- Job: the lower jaw that clamps four quadcopter arms at their roots. A battery hangs beneath it.
- Datum: plate centre, x across, y fore and aft.
- Above it lie four arms, 11.5 mm wide at their outer screws, running out from the centre at 41° to the y axis.
- M3 arm screws enter from below at (±20.34, ±23.40) and (±10, ±10). Their 5.7 mm heads bear on the underside.
- M3 board screws pass at (±15.25, ±15.25).
- A 12 mm strap runs down each side at y = 0. Keep the width there under 38 mm.
- Screw lengths leave at most 3 mm for its thickness.
- Loads: 34 N upward from the battery at the centre; up to 585 N at one inner screw and 685 N at one outer screw when an arm tip is struck. The arm screws are tightened to 0.9 N m.
- Outdoors, damp and grit. 1,000 a year.

This is a flat clamp, so I rout it from 2 mm laminate of T700 carbon and epoxy with a 0/45/90/-45 core, with all holes and the outline in one set-up.

Each arm gets a squared lobe along its own axis, 12.5 mm wide, which covers the 11.5 mm arm with 0.5 mm to spare each side. It runs 5.7 mm past the outer screw, so the whole 5.7 mm head has plate above it.

Between the lobes the sides draw in to a 34 mm waist. Its straight part is 15.6 mm long, enough for the 12 mm strap.

All twelve holes are 3.2 mm. Those for the arm screws have a 0.3 mm lead-in underneath, where the screws enter. Under a head that leaves a ring of 14 mm². Tightening pulls about 0.9 / (0.2 × 0.003) = 1,500 N, or 106 MPa flat through the sheet, which the laminate bears. The knock's 685 N stays below that pull.

The outline is the same at nose and tail, so the plate fits either way round.

CAD program (build123d, mm):

```python
"""Bottom plate."""

import math
from build123d import *

ARM_ANGLE = 41  # off the fore-and-aft line
POST_ALONG = 31  # outer arm screw
SMALL_STACK = 20  # 20 x 20 flight controller pattern, M3: the inner arm screws stand on it, and longer ones carry such a stack
MAIN_STACK = 30.5  # 30.5 x 30.5 flight controller pattern, M3
PLATE_T = 2
M3_CLEAR = 3.2
LEAD_IN = 0.3  # chamfer where an arm screw enters its hole
LOBE_W, LOBE_END, LOBE_R = 12.5, 36.7, 2
WAIST_W, WAIST_R = 34, 6  # a 12 mm strap runs down each side of the waist to the battery below
BOTTOM_L = 44  # the bottom plate is alike at nose and tail
CROTCH_R = 1
SIN, COS = math.sin(math.radians(ARM_ANGLE)), math.cos(math.radians(ARM_ANGLE))


def on_frame(along, across, end=1):
    """x and y of a point of the right arm at the tail (end = 1) or the nose (end = -1); across counts toward the centre line."""
    return along * SIN - across * COS, end * (along * COS + across * SIN)


def at_x(x, across):
    """Along, where that line of an arm reaches x."""
    return (x + across * COS) / SIN


def at_y(y, across):
    """Along, where that line of an arm reaches y."""
    return (y - across * SIN) / COS


POST_X, POST_Y = on_frame(POST_ALONG, 0)
QUARTERS = [(1, -1), (-1, -1), (-1, 1), (1, 1)]
POSTS = [(i * POST_X, j * POST_Y) for i, j in QUARTERS]
NUTS = [(i * SMALL_STACK / 2, j * SMALL_STACK / 2) for i, j in QUARTERS]
STACK_HOLES = [(i * MAIN_STACK / 2, j * MAIN_STACK / 2) for i, j in QUARTERS]


def outline(arcs):
    """A face bounded anticlockwise by the arcs and the tangents between them."""
    tangents = []
    for (x0, y0, r0), (x1, y1, r1) in zip(arcs, arcs[1:] + arcs[:1]):
        heading = math.atan2(y1 - y0, x1 - x0) - math.asin((r1 - r0) / math.hypot(x1 - x0, y1 - y0))
        out = Vector(math.sin(heading), -math.cos(heading))
        tangents.append((Vector(x0, y0) + out * r0, Vector(x1, y1) + out * r1))
    with BuildLine(mode=Mode.PRIVATE) as rim:
        for (start, end), (following, _) in zip(tangents, tangents[1:] + tangents[:1]):
            Line(start, end)
            TangentArc(end, following, tangent=end - start)
    return Face(rim.wire())


def both_sides(arcs):
    """The right half of a plate, nose to tail, and its mirror image back to the nose."""
    return arcs + [(-x, y, r) for x, y, r in reversed(arcs) if x]


def lobe_and_waist(end):
    """The arcs of one squared clamp lobe and of the waist beside it, from the centre line outward."""
    corner, hollow = LOBE_W / 2 - LOBE_R, -LOBE_W / 2 - WAIST_R
    return [(*on_frame(LOBE_END - LOBE_R, corner, end), LOBE_R),
            (*on_frame(LOBE_END - LOBE_R, -corner, end), LOBE_R),
            (*on_frame(at_x(WAIST_W / 2 + WAIST_R, hollow), hollow, end), -WAIST_R)]


def opening(face, point):
    """The hole, slot or window of the face that lies nearest the point."""
    return min(face.inner_wires(), key=lambda wire: (wire.bounding_box().center() - Vector(*point)).length)


def mouths(body, way, points):
    """The rims of the openings at these points, in the upper (way = 1) or the lower face (way = -1)."""
    face = body.faces().sort_by(Axis((0, 0, 0), (0, 0, way)))[-1]
    return [edge for point in points for edge in opening(face, point).edges()]


across = LOBE_W / 2 + CROTCH_R
nose, tail = ([(*on_frame(at_y(BOTTOM_L / 2 + CROTCH_R, across), across, end), -CROTCH_R), *lobe_and_waist(end)] for end in (-1, 1))
with BuildPart() as plate:
    with BuildSketch():
        add(outline(both_sides(nose + tail[::-1])))
    extrude(amount=PLATE_T)
    with Locations(*POSTS, *NUTS, *STACK_HOLES):
        Hole(M3_CLEAR / 2)
    chamfer(mouths(plate, -1, POSTS + NUTS), LEAD_IN)

result = plate.part
```
